Please design the plate that presses a flat ring heater (134 mm outside, 54 mm bore, 250 W) up against a hotplate's top and evens out its heat. Datum: the plate's axis.

- Six M3 studs pass through it, at radii 34 and 60 mm, each at -90, 30 and 150°. On each, a spring pushes up with 250 N through a seat 9 mm wide.
- The heater's two leads come down at (0, 46), 5 mm apart and 2 mm thick.
- Two magnets of opposite pole sweep a 46 mm circle in the middle, level with this plate, at up to 2,400 rpm.
- A flat thermal cut-out, 20 x 8 mm, lies against the underside at 30°, from radius 41 to 49 mm, its length across the radius.
- The surrounding rim is 138 mm inside.

It works at up to 250 °C, with 300 °C in a fault. 3,000 a year.

Even pressure and even temperature call for a stiff sheet that conducts well: 3 mm aluminium 5052, laser cut, then tumbled so that no burr holds it off the heater. At 134 mm it covers the heater and clears the rim by 2 mm.

The 52 mm bore leaves 3 mm round the magnets. Their changing field would drive currents round the bore's edge and brake the motor, so twelve slits break that edge up. They are 3 mm wide, as wide as the sheet is thick, which suits the laser. They end at radius 40 mm, so the cut-out lies on whole metal and feels the plate's true temperature. Each inner stud stands midway between two slits.

Stud holes are 4 mm, which leaves the studs room as the layers expand. Each seat then bears on at least 51 mm², so 250 N gives at most 4.9 MPa, little even for hot aluminium. A 12 mm hole passes the leads.

The model, in OpenSCAD:

```openscad
// Backing plate.

$fn = 96;

M3_WIDE = 4;
POST_R = 60;
POST_ANGLES = [-90, 30, 150];
INNER_R = 34;  // three short studs share the heater's clamping with the three posts
POSTS = [for (a = POST_ANGLES) POST_R * [cos(a), sin(a)]];
INNER_STUDS = [for (a = POST_ANGLES) INNER_R * [cos(a), sin(a)]];
STUDS = concat(POSTS, INNER_STUDS);
ROTOR_POCKET = 52;
HEATER_D = 134;
BACKING_T = 3;
BACKING_SLIT_R = 40;
SLIT_COUNT = 12;
LEAD_AT = [0, 46];
LEAD_HOLE = 12;

module slot(length, width) {
    hull()
        for (side = [-1, 1])
            translate([side * (length - width) / 2, 0])
                circle(d = width);
}

// The plate, with its round holes
module plate() {
    difference() {
        circle(d = HEATER_D, $fn = 360);
        circle(d = ROTOR_POCKET, $fn = 360);
        for (p = STUDS)
            translate(p)
                circle(d = M3_WIDE);
        translate(LEAD_AT)
            circle(d = LEAD_HOLE);
    }
}

// Slits as wide as the plate is thick, open to the rotor pocket
module slits() {
    for (i = [0 : SLIT_COUNT - 1])
        rotate((i + 1 / 2) * 360 / SLIT_COUNT)
            translate([BACKING_SLIT_R * 3 / 4, 0])
                slot(BACKING_SLIT_R / 2, BACKING_T);
}

linear_extrude(height = BACKING_T)
    difference() {
        plate();
        slits();
    }
```
